- Visible ring that holds a flat plastic cap on a robot joint.
- Datum: the housing's flat rim, Ø80 to Ø90.
- A foam gasket on the rim must end up 1.0 mm thick, whoever tightens the screws.
- On it lies the cap. Its rim is Ø86 and 1.5 thick, with its top at 2.5 above the datum. Its raised middle is Ø75.8 at most and ends 6 above the datum.
- Four M2 × 8 screws on a Ø84 circle, heads Ø3.8 × 2, go into the housing at 0.05 N m.
- The gasket is Ø86.6 outside. Where the screws pass, it and the cap's rim have notches 2.6 wide, open to the outside.
- People touch the arm: no proud heads or sharp edges.
- 900 a year. A simple two-part tool is affordable.

At 900 a year a coloured ABS moulding repays a plain two-plate tool, and it needs no paint.

- **Skirt:** 1.35 mm thick, it runs down past cap and gasket and stops on the housing. That fixes the gap at 1.0 mm, so the screws can't crush the foam.
- **Flange:** it presses on the cap's rim from 2.5 mm above the datum and is 3.5 mm thick.
- **Window:** Ø76, just clear of the cap's middle. Both end 6 mm above the datum, so the surface is flush.
- **Screws:** the heads are sunk 2 mm and bear on 1.5 mm of plastic, enough for 0.05 N m.
- **Outside:** Ø90 like the housing, with a 0.4 mm chamfer on top. The tall walls have a draft of 0.1 mm, so the ring leaves the mould.

CAD program (build123d, mm):

```python
"""Large cap ring. Holds the cap down; its skirt stops on the housing and sets the gasket's squeeze.
z = 0 is the top of the squeezed gasket, 1 mm above the housing's rim, so the skirt ends at z = -1."""

from dataclasses import dataclass
from build123d import *

SHOULDER_OFFSET = 115  # axis 1 to the middle of the upper arm
SEAM = 1  # gap at each turning seam
PITCH = {2: 0.4, 2.5: 0.45, 3: 0.5, 4: 0.7, 5: 0.8, 6: 1, 8: 1.25, 12: 1, **dict.fromkeys((9, 13, 14, 18, 33, 38), 0.5)}  # from M9, the fine threads of sockets, buttons and lock rings
CLEAR = {2: 2.4, 2.5: 2.9, 3: 3.4, 4: 4.5, 5: 5.5, 6: 6.6, 8: 9}
HEAD_SEAT = {2: 4.2, 2.5: 5, 3: 6, 4: 7.5, 5: 9.5, 6: 11, 8: 14}
NOSE_RECESS = 2.5
SKIRT = 3
PLATE = 5  # under the windings
BALL_WIDTH = 4
LOCK_RING = 2
LOCK_NOSE = 0.7
CAM_SETBACK, CAM_NIP = 0.3, 0.2  # the wave generator lies under the circular spline's face, and seats on the inner ring before the shaft's end
CASING_WALL = 3
CASING_BACK = 4.5
BRAKE_HEIGHT = 11
POST_HEIGHT = 5
BOARD_T = 1.6
DISC_T = 0.8
READER_T = 2
READER_GAP = 0.8
CAP_HEIGHT = 6
CAP_FLANGE = 1.5
RING_WIDTH = 7
RING_SKIRT = 1.4
GASKET_T = 1
MOULD_DRAFT = 0.1  # over the height of cap and ring


@dataclass(frozen=True)
class Joint:
    """The sizes of one joint module. Screw circles are (count, thread, circle)."""
    name: str
    d: float  # housing
    length: float  # seam to the top of the cap
    axis_z: float  # seam to the branch's axis
    branch: float  # axis to the branch's face
    blend: float
    roller: tuple  # crossed roller bearing: bore, outside
    shim_bore: float  # DIN 988
    hub_top: float
    hub_screws: tuple
    hub_screw_seat: float
    hub_screw_length: float
    hub_pin: tuple  # two dowels: diameter, length
    gear: int  # strain wave frame size
    spline_d: float
    spline_width: float
    spline_screws: tuple
    cup_d: float
    cup_depth: float
    gear_room: float  # from the cup's rim and the wave generator to the bearing plate
    boss: tuple  # flexspline boss: bore, outside, thickness
    boss_screws: tuple
    boss_screw_length: float
    tube: tuple  # cable tube: bore, outside, flange thickness
    shaft_seal_d: float
    cam_circle: float
    front: tuple  # rotor bearings: bore, outside
    rear: tuple
    stator: tuple  # bore, outside
    stack: float
    winding: float  # height of an end winding
    rotor_bore: float
    brake_d: float
    motor_torque: float
    brake_torque: float  # about twice what weight and payload ask at full reach; a stop by the brake alone stays under the gear's momentary peak
    gear_torque: tuple  # at 2000 rpm, highest mean, repeated peak
    rated: float  # at the joint: within the gear's highest mean, and what the motor gives through it at 70 %

    top = property(lambda j: j.length - CAP_HEIGHT)
    pilot_d = property(lambda j: j.d - 11)
    mouth_d = property(lambda j: j.d - 10)
    sleeve_d = property(lambda j: j.roller[0] + 8)
    seal_d = property(lambda j: j.sleeve_d + 10)
    end_wall = property(lambda j: j.branch - j.d / 2 + 3.5)
    way_d = property(lambda j: j.roller[0] * 0.8 - 8)
    pin_slot = property(lambda j: (j.hub_pin[0], NOSE_RECESS + j.hub_pin[1] / 2))  # width, with no play, and depth
    hub_bore = property(lambda j: round((j.boss[0] + j.tube[0]) / 2, 1))
    spline_z = property(lambda j: j.hub_top + j.cup_depth)
    plate_z = property(lambda j: j.spline_z + j.spline_width)
    cup_room = property(lambda j: round(j.cup_d + 3))
    relief_z = property(lambda j: j.cam_top + j.gear_room)
    front_z = property(lambda j: j.relief_z + LOCK_RING + LOCK_NOSE)
    boss_top = property(lambda j: j.front_z + BALL_WIDTH + 1)
    plate_top = property(lambda j: j.boss_top + SKIRT)
    lock_d = property(lambda j: j.front[1] + 1)
    lock_core = property(lambda j: j.lock_d - 1.08 * PITCH[j.lock_d])
    winding_room = property(lambda j: (j.front[1] + 3, j.casing_d + 2.5))
    cam_top = property(lambda j: j.plate_z - CAM_SETBACK)
    shaft_z = property(lambda j: j.front_z + CAM_NIP)
    shaft_bore = property(lambda j: j.tube[1] + 1)
    stack_z = property(lambda j: j.plate_z + PLATE + 1 + j.winding)
    back_z = property(lambda j: j.stack_z + j.stack + j.winding + 1)
    casing_d = property(lambda j: j.stator[1] + 2 * CASING_WALL)
    brake_z = property(lambda j: j.back_z + CASING_BACK)
    brake_radius = property(lambda j: j.brake_d / 2 - 3.5)  # of its screws
    brake_top = property(lambda j: j.brake_z + BRAKE_HEIGHT)
    board_z = property(lambda j: j.brake_top + POST_HEIGHT)
    board_top = property(lambda j: j.board_z + BOARD_T)
    motor_disc_z = property(lambda j: j.board_z - READER_T - READER_GAP)
    shaft_end = property(lambda j: j.motor_disc_z + LOCK_RING)
    tube_end = property(lambda j: j.board_top + READER_T + READER_GAP + DISC_T)
    lead_z = property(lambda j: j.back_z - 3.5)
    shaft_thread = property(lambda j: j.rear[0] - 2)
    tube_thread = property(lambda j: j.tube[1] - 1)


LARGE = Joint("Large", d=90, length=117, axis_z=60, branch=SHOULDER_OFFSET - 60 - SEAM, blend=8.5, roller=(40, 65), shim_bore=52,
              hub_top=21.2, hub_screws=(8, 4, 33), hub_screw_seat=17, hub_screw_length=30, hub_pin=(4, 12),
              gear=20, spline_d=70, spline_width=7.5, spline_screws=(16, 3, 62), cup_d=50.4, cup_depth=21.3, gear_room=1.6,
              boss=(16, 32, 4), boss_screws=(8, 5, 24), boss_screw_length=12, tube=(12, 15, 2.5), shaft_seal_d=21, cam_circle=25.6,
              front=(30, 37), rear=(20, 27), stator=(43, 60), stack=18, winding=4.5, rotor_bore=32, brake_d=62,
              motor_torque=0.9, brake_torque=1.1, gear_torque=(52, 64, 107), rated=63)
OVER = Rot(0, 180, 0)
DOWN = (Align.CENTER, Align.CENTER, Align.MAX)


def turned(*corners, plane=Plane.XZ):
    """Half section of a round piece, from corners (diameter, z) or (diameter, z, chamfer)."""
    spots, points = [Vector(c[0] / 2, c[1]) for c in corners], []
    for i, corner in enumerate(corners):
        neighbours = (spots[i - 1], spots[(i + 1) % len(spots)])
        points += [spots[i] + (n - spots[i]).normalized() * corner[2] for n in neighbours] if len(corner) == 3 else [spots[i]]
    return plane * Face(Wire.make_polygon(points))


def circle_of(count, circle, z, start=0.0):
    """Places on a bolt circle, z up."""
    return [Rot(0, 0, start + 360 * i / count) * Pos(circle / 2, 0, z) for i in range(count)]


@dataclass
class Holes:
    """Equal holes. Each place lies in a mouth, with z out of the work."""
    places: list
    d: float
    depth: float
    kind: str = "plain"  # plain, tapped or reamed
    blind: bool = False
    seat: tuple = None  # counterbore: diameter, depth
    sink: float = None  # diameter of a 90 degree countersink

    core = property(lambda h: h.d - PITCH[h.d])
    run_out = property(lambda h: 2 * PITCH[h.d])  # drilled beyond a blind thread

    def heads(self):
        """Where the screws of these holes bear."""
        drop = self.seat[1] if self.seat else 0
        return [p * Pos(0, 0, -drop) for p in self.places]

    def reversed(self):
        """The same through holes, seen from their other mouths."""
        return Holes([p * Pos(0, 0, -self.depth) * OVER for p in self.places], self.d, self.depth, self.kind)

    def threads(self):
        return [thread(self.d, p, 0, -self.depth) for p in self.places]


def thread(d, place, z0, z1, male=False):
    return {"male": male, "d": d, "pitch": PITCH[d], "from": list((place * Pos(0, 0, z0)).position), "to": list((place * Pos(0, 0, z1)).position)}


def drill(*patterns):
    """Cuts patterns of holes in the piece that is being built."""
    for h in patterns:
        with Locations(*h.places):
            Cylinder(h.d / 2, h.depth, align=DOWN, mode=Mode.SUBTRACT)
            if h.kind == "tapped" and h.blind:
                Cylinder(h.core / 2, h.depth + h.run_out, align=DOWN, mode=Mode.SUBTRACT)
            if h.seat:
                Cylinder(h.seat[0] / 2, h.seat[1], align=DOWN, mode=Mode.SUBTRACT)
            if h.sink:
                with Locations((0, 0, 1)):
                    Cone(h.d / 4, h.sink / 2 + 1, h.sink / 2 + 1 - h.d / 4, align=DOWN, mode=Mode.SUBTRACT)


def cap_circle(j, z):
    return circle_of(4, j.d - 6, z, 45)


def cap_ring_holes(j):
    return Holes(cap_circle(j, CAP_HEIGHT - GASKET_T), CLEAR[2], CAP_HEIGHT - GASKET_T - CAP_FLANGE, seat=(HEAD_SEAT[2], 2))


j = LARGE

window, skirt, top = j.d - 2 * RING_WIDTH, j.d - 2 * RING_SKIRT, CAP_HEIGHT - GASKET_T
with BuildPart() as bezel:
    revolve(turned((skirt + MOULD_DRAFT, -GASKET_T), (j.d, -GASKET_T), (j.d - 2 * MOULD_DRAFT, top, 0.4), (window, top), (window + 2 * MOULD_DRAFT, CAP_FLANGE), (skirt, CAP_FLANGE)))
    drill(cap_ring_holes(j))

result = bezel.part
```
